The bottom end of a pipette's motor handle carries a detachable head and guides the drive slider. Sizes in mm, heights from the bottom face.
- Head: 18.2 flange against the bottom face, 13 spigot 5.4 deep, M20 x 1.5 collar up to 5.4
- Slider: 10.2 round, 4 high, with 2.2 wide keys 13 across; its underside runs from 5.4 to 28.2; 17 N mm; key play may cost 0.02 of stroke at 0.794 per turn
- Bearing: 8 outside, from 33.9 to 36.4, free to slide
- Gear 8 across above it
- Motor's pinion: 8.5 across, from 37.1 to 41.6, meshes with the gear from 7.33 in front of its axis; its 3 mm shaft ends at 36.8
- Motor deck: 4.2 thick, underside at 41.9, 2.4 holes 6.5 to each side; pulls up with 50 N
- Covers: 1.4 thick ribs close front and rear on 13.8 round at 6.9 and 13.4 at 27.4, and mustn't lift
- Wiped with 70% ethanol; 12,000 a year

The base passes the drive's 50 N to the head and stops the slider from turning. At 12,000 a year I mould it in PA6-GF30, which is stiff and takes screws well.

A hollow column guides the slider. Its bore and outside have the same draft, so the wall stays 1.4 mm. The keyways are 14.1 mm across at the foot and would break through the 13.8 mm column, so two side ribs put 1 to 2 mm of wall round them. These ribs rise past the gear and carry the deck on two 2.2 mm tapping screws. Each holds 25 N on 3.5 mm of full thread: 25/(π x 2.2 x 3.5) = 1.0 MPa.

Draft gives the keys 0.27 mm of play at the top and 0.74 mm at the bottom. That costs 0.74/6.5 x 0.794/6.28 = 0.014 mm of stroke.

The bearing seat is 8.03 mm, with 0.3 mm free below, so the bearing floats. Ledges 8 mm wide, front and rear, keep the covers' lower ribs down.

The model, in build123d:

```python
"""Base. Heights count from the ends of the pipette's tips, so the bottom face is at z = 140.6; the front is toward -Y."""

import math
from build123d import *

DRAFT = 0.6
LEAN = math.tan(math.radians(DRAFT))
UP = (0, 0, 1)
DOWN = (0, 0, -1)
PILOT = 1.8
STROKE, BLOW_OUT, EJECT, SPARE = 15.3, 2, 5, 0.5  # 15.3 mm in a 5 mm bore is 300 µL
TRAVEL = STROKE + BLOW_OUT + EJECT
COLLAR_TOP = 146
THREAD = 20
BASE_Z = 140.6
PILOT_D = 13
MODULE = 0.5
PINION_TEETH = 15
NUT_TEETH = 14
MESH_PLAY = 0.08
MOTOR_Y = -MODULE * (PINION_TEETH + NUT_TEETH) / 2 - MESH_PLAY
SLIDER_Z, SLIDER_H, SLIDER_D, KEY_W, KEY_R = COLLAR_TOP + TRAVEL, 4, 10.2, 2.2, 6.5
BEARING_D = 8
BEARING_H = 2.5
BEARING_Z = 174.5
COLUMN_D = 13.8
DECK_Z = 182.5
BOLT_X = 6.5
MOTOR_SHAFT = 3
HANDLE_Z = 147.5
SADDLE_T = 1.4
LEDGE_W = 8


def revolved(*outline):
    """A solid of revolution about z, from (radius, height) corners."""
    return Solid.revolve(Face(Wire.make_polygon([(r, 0, z) for r, z in outline])), 360, Axis.Z)


def rod(d, length, at=(0, 0, 0), way=UP):
    return Solid.make_cylinder(d / 2, length, Plane(at, z_dir=way))


def post(d, length, at, way=UP):
    """A boss or a core pin with draft, d across at its root."""
    return Solid.make_cone(d / 2, d / 2 - LEAN * length, length, Plane(at, z_dir=way))


def box(xs, ys, zs):
    return Solid.make_box(*(abs(b - a) for a, b in (xs, ys, zs)), Plane((min(xs), min(ys), min(zs))))


seat_top, ceiling = BEARING_Z + BEARING_H, SLIDER_Z + SLIDER_H + SPARE
with BuildPart() as base:
    add(revolved((0, BASE_Z), (THREAD / 2 - 0.6, BASE_Z), (THREAD / 2, BASE_Z + 0.6), (THREAD / 2, COLLAR_TOP + 0.2), (10.9, COLLAR_TOP + 0.2), (10.9, HANDLE_Z), (0, HANDLE_Z)))
    add(post(COLUMN_D, seat_top - HANDLE_Z, (0, 0, HANDLE_Z)))
    r, ledge = COLUMN_D / 2, HANDLE_Z + SADDLE_T + 0.04  # the covers' feet wedge under this ledge
    add(revolved((0, ledge), (r, ledge), (r + 1.8, ledge + 0.2), (r + 1.8, ledge + 1.5), (0, ledge + 1.5)) & box((-LEDGE_W / 2, LEDGE_W / 2), (-10, 10), (0, DECK_Z)))
    with BuildSketch(Plane.XY.offset(HANDLE_Z)):
        SlotCenterToCenter(2 * BOLT_X, 5.2)
    extrude(amount=DECK_Z - HANDLE_Z, taper=DRAFT)
    add(post(MODULE * (NUT_TEETH + 2) + 0.5, DECK_Z - seat_top, (0, 0, DECK_Z), DOWN), mode=Mode.SUBTRACT)
    add(rod(BEARING_D + 0.03, BEARING_H + 0.3, (0, 0, BEARING_Z - 0.3)), mode=Mode.SUBTRACT)  # the lower bearing floats, and centres the base as it is screwed on
    add(rod(MOTOR_SHAFT + 1.2, 1, (0, MOTOR_Y, seat_top - 1)), mode=Mode.SUBTRACT)
    add(rod(BEARING_D - 1.2, 5, (0, 0, ceiling - 1)), mode=Mode.SUBTRACT)
    add(post(PILOT_D + 0.25, COLLAR_TOP + 0.2 - BASE_Z, (0, 0, BASE_Z)), mode=Mode.SUBTRACT)
    add(post(SLIDER_D + 0.9, ceiling - BASE_Z, (0, 0, BASE_Z)), mode=Mode.SUBTRACT)
    with BuildSketch(Plane.XY.offset(BASE_Z)):  # keyways for the slider
        Rectangle(2 * KEY_R + 1.1, KEY_W + 0.85)
    extrude(amount=ceiling - BASE_Z, taper=DRAFT, mode=Mode.SUBTRACT)
    add([rod(PILOT, 6.5, (s * BOLT_X, 0, DECK_Z), DOWN) for s in (-1, 1)], mode=Mode.SUBTRACT)

result = base.part
```
